An insulator is needed between an earthed steel support and the first live bar of a 480 V bus. It is the first of a stack on one earthed 3/8 in bolt (9.5 mm).

Along the bolt, z = 0 is the support's face. The bar lies from z = 44 to 50 and has a 20 mm hole on the bolt's axis. The next insulator starts at z = 50. Its end has a socket, 19.9 mm across at the mouth and 19.4 at its floor, 23 mm deep. The joint there must stop any short path from bar to bolt: 25.4 mm over surfaces, bare bus to earth.

In a fault the bar can push along the stack with about 750 N, on top of the bolt's clamping. Air inside reaches well over 40 °C, and the stack must not creep loose. 9,000 a year.

Clamped for years in warm air, a thermoplastic would creep and let the bolt go slack. Glass-filled polyester (BMC) holds its length, and at 9,000 a year a mould pays.

The body is 44 mm long and 38 mm across. The fault's 750 N on the ring that the bar touches, about 790 mm², is only 1 MPa. A rib, 42 mm across, runs round the middle at the parting and lengthens the surface path outside.

The weak path is inside, from the bar's hole to the earthed bolt. So a spigot, 19.6 mm across, passes through the bar and goes 22 mm into the next socket. Along it and across its end is 22 + 3.9 = 25.9 mm. A spigot 1 mm shorter would miss the 25.4 mm.

The spigot tapers by the same 0.6° draft as the socket. The bore is 10.5 mm at its middle and opens toward both ends.

The model, in build123d:

```python
"""Short spacer."""

import math
from build123d import *

DRAFT = 0.6
CLEAR_38 = 10.5
BAR_T = 6
SHORT_SPACER = 44
SPACER_D = 38
SPIGOT_D = 19.6
SPIGOT_L = 28
SPACER_RIB = (2, 8)


class Outline(BaseSketchObject):
    """A polygon through (x, y) or (x, y, corner radius)."""

    def __init__(self, *corners, mode=Mode.ADD):
        face = Face(Wire.make_polygon([c[:2] for c in corners]))
        if face.normal_at().Z < 0:
            face = Face(Wire.make_polygon([c[:2] for c in reversed(corners)]))
        for x, y, r in (c for c in corners if len(c) == 3):
            face = face.fillet_2d(r, [face.vertices().sort_by_distance((x, y, 0))[0]])
        super().__init__(face, mode=mode)


length = SHORT_SPACER
socket = False
spigot = True

lean, r, bore, mid = math.tan(math.radians(DRAFT)), SPACER_D / 2, CLEAR_38 / 2, length / 2
end, nest = length + SPIGOT_L * spigot, SPIGOT_L - BAR_T + 1
crest, root = r + SPACER_RIB[0], mid - SPACER_RIB[1] / 2
lower = [(r - mid * lean, 0), (r, root), (crest - 0.2, root + 0.5)]
outside = [*lower, (crest, mid), *((x, length - z) for x, z in reversed(lower))]
nose = [(SPIGOT_D / 2, length), (SPIGOT_D / 2 - SPIGOT_L * lean, end)] if spigot else []
mouth = [(bore + (end / 2 - nest) * lean, nest), (SPIGOT_D / 2 + 0.15 - nest * lean, nest), (SPIGOT_D / 2 + 0.15, 0)] if socket else [(bore + end / 2 * lean, 0)]
with BuildPart() as insulator:
    with BuildSketch(Plane.XZ):
        Outline(*outside, *nose, (bore + end / 2 * lean, end), (bore, end / 2), *mouth)
    revolve(axis=Axis.Z)

result = insulator.part
```
